Sixty furnaces a year need an insulating surround for the chamber's doorway, against which the door's soft rope seals. It comes through a 434 x 414 mm opening in the 1.5 mm front sheet; the rope, 12 mm wide on a middle line of 392 x 370 mm, meets it 2 mm in front of that sheet. Behind the sheet it fills a steel shell of 554 x 454 mm inside, with 1.5 mm bend radii, back to an inner frame that starts 54 mm behind the sheet's front and has a 312 x 290 mm opening; the 1,700 °C chamber begins at 110 mm. All openings share one centre, and through this one swings the door's insulating block, 330 mm wide and 322 mm high, which reaches 53 mm behind the sheet's front and turns on an upright axis 297 mm to the right of centre and 40 mm in front.

A swinging block sets the opening, and a rope sets the face. The block's far rear corner moves on a radius of 471 mm, so it goes outward as the door opens and is 172.7 mm from the centre when it leaves the face. I make the opening 352 mm wide, which clears it by 3.3 mm. Height doesn't change in the swing, so 330 mm leaves 4 mm above and below.

The frame is routed from 1600 grade fibre board, as it stands well forward of the chamber. It is 56 mm deep, from the seal to the inner frame. Its front 3.5 mm are reduced to 430 x 410 mm, so they pass the sheet with 2 mm a side and leave a shoulder that bears on the sheet's back. A 2 mm chamfer leads them in.

The flat face left is at least 37 mm wide, and the rope has 11 mm or more of it on either side. Outer corners of 3 mm radius clear the shell's bends.

The part in CadQuery (millimetres):

```python
"""Mouth frame, about the openings' centre.

The sealing face lies on y = 0, which is 2 mm in front of the front sheet; y runs into the furnace, and z is up.
SEAL_Y is that face's place from the sheet's front.
"""

import cadquery as cq

T = 1.5
CH_W = 254
CH_H = 254
BOARD = 50
SIDE_BOARD = 60
OUTER_BOARD = 40
BOARD_EDGE = 2
HOT_X, HOT_Z = CH_W / 2 + SIDE_BOARD, CH_H / 2 + BOARD
LINING_X, LINING_Z = HOT_X + BOARD + OUTER_BOARD, HOT_Z + BOARD
SEAL_Y = -2
STEP_L = 56
MOUTH = (430, 410)
THROATS = ((352, 330), (312, 290))


def oblong(w, h, r, start, end):
    return (
        cq.Workplane("XZ", origin=(0, start, 0))
        .rect(w, h)
        .extrude(start - end)
        .edges("|Y")
        .fillet(r)
    )


frame = oblong(2 * LINING_X, 2 * LINING_Z, 3, T - SEAL_Y, STEP_L)
mouth = (
    oblong(*MOUTH, 4, 0, T - SEAL_Y)
    .faces("<Y")
    .edges()
    .chamfer(BOARD_EDGE)  # leads it into the case's front
)
frame = frame.union(mouth).cut(oblong(*THROATS[0], 8, 0, STEP_L))

result = frame
```
